Each drive wheel of an indoor robot is carried by an aluminium slider that moves up and down on springs. This part ends the upward travel.

- It hangs from a 3 mm plate with a 6.6 mm hole, straight above the slider's middle.
- At rest, the slider's top is 115 mm below the plate's underside. It may rise 10 mm.
- The slider's top has two 8 mm screw holes, 11 mm to each side of the middle, with a flat land between them.
- Spring seats of 24 mm diameter stand 38 mm in front and behind; keep clear of them.
- Worst load: the whole loaded robot on one wheel, 740 N. It must not dent the slider or clatter.
- Dry indoor use; 200 a year.

A rise of 10 mm out of 115 mm leaves a stop 105 mm long. Metal would clatter and mark the aluminium slider, so I turn it from acetal rod.

At 16 mm diameter it covers the 14 mm land between the screw holes and barely laps their edges. Thread and chamfer leave 148 mm² of face at the top, so 740 N gives 5 N/mm². Slenderness matters more. Held at the top and free below, the rod buckles at π² × 2,800 × 3,217 / (4 × 105²) = 2,000 N, 2.7 times the load.

One M6 screw through the plate holds it. The thread is 17 mm deep, since plastic needs a long engagement. Both ends are chamfered by 0.5 mm.

The part in CadQuery (millimetres):

```python
"""Bump stop."""

import cadquery as cq

SLOT_Z = 227
MID_T = 3
MID_Z = SLOT_Z - MID_T
WHEEL_D = 165
AXLE_Z = WHEEL_D / 2
SLIDER = (110, 40, 50)
SLIDER_UNDER = 23.5
WHEEL_TRAVEL = 10
SLIDER_TOP = AXLE_Z - SLIDER_UNDER + SLIDER[2]
POST_D = 16
PITCH = {3: 0.5, 4: 0.7, 5: 0.8, 6: 1, 8: 1.25}


def tapped(post, d, depth):
    """Blind threads, with the core hole three pitches deeper."""
    return post.faces(">Z").workplane().cboreHole(d - PITCH[d], d, depth, depth + 3 * PITCH[d])


def pillar(d, length, top):
    """A turned post with chamfered ends; top: (thread, depth)."""
    post = cq.Workplane("XY").circle(d / 2).extrude(length).faces("<Z or >Z").chamfer(0.5)
    return tapped(post, *top)


M6_END = (6, 17)
BUMP_STOP_L = MID_Z - SLIDER_TOP - WHEEL_TRAVEL

result = pillar(POST_D, BUMP_STOP_L, M6_END)
```
